A 5 mm upright steel wall stands out 272 mm from the front of a vehicle body and guides a sliding carriage. It needs bracing against side forces.
- Datum: the lower corner where the wall meets the body's front; x forward along the wall, y away from its free side.
- The carriage can push the wall sideways with 960 N, either way, at x 257.
- The brace may join the wall's free side and the body's front. Nothing may hang below the wall's lower edge.
- Keep within 80 mm of the wall.
- Indoors, wet floors, painted with the body. 120 a year.

A side force on a thin wall is best met by a plate lying flat at its foot, where it works on edge. I cut a tapered plate from 5 mm S235, 252 mm long, 60 mm wide at the body and 15 mm at the tip.

The bending falls towards the tip, so the taper costs little strength. Taken alone, without help from the wall, the plate is most stressed about 180 mm out. There it is 28 mm wide and carries 960 × 77 = 74 N m, which gives 114 MPa. Mild steel is enough.

The tip's outer corner is rounded to 8 mm. The plate is flat and plain on both faces, so it can be turned over for a wall of the other hand.

CAD program (FreeCAD, mm):

```python
"""Gusset. z = 0 is the middle of its thickness, 2.5 above the brief's datum: its underside is flush with the wall's lower edge."""

import FreeCAD as App
import Part
from FreeCAD import Vector

FRONT = 298
PLATE = 5
GUIDE_END = 570


def outline(points):
    """A polygon, drawn on the plate's underside."""
    corners = [Vector(x, y, -PLATE / 2) for x, y in points]
    return Part.Face(Part.makePolygon(corners + corners[:1]))


length = GUIDE_END - 20 - FRONT
part = outline([(0, 0), (length, 0), (length, -15), (0, -60)]).extrude(Vector(0, 0, PLATE))

# round the lower corner of the front end
corner = [e for e in part.Edges if e.CenterOfMass.distanceToPoint(Vector(length, -15, 0)) < 0.001]
result = part.makeFillet(8, corner)
Part.show(result)
```
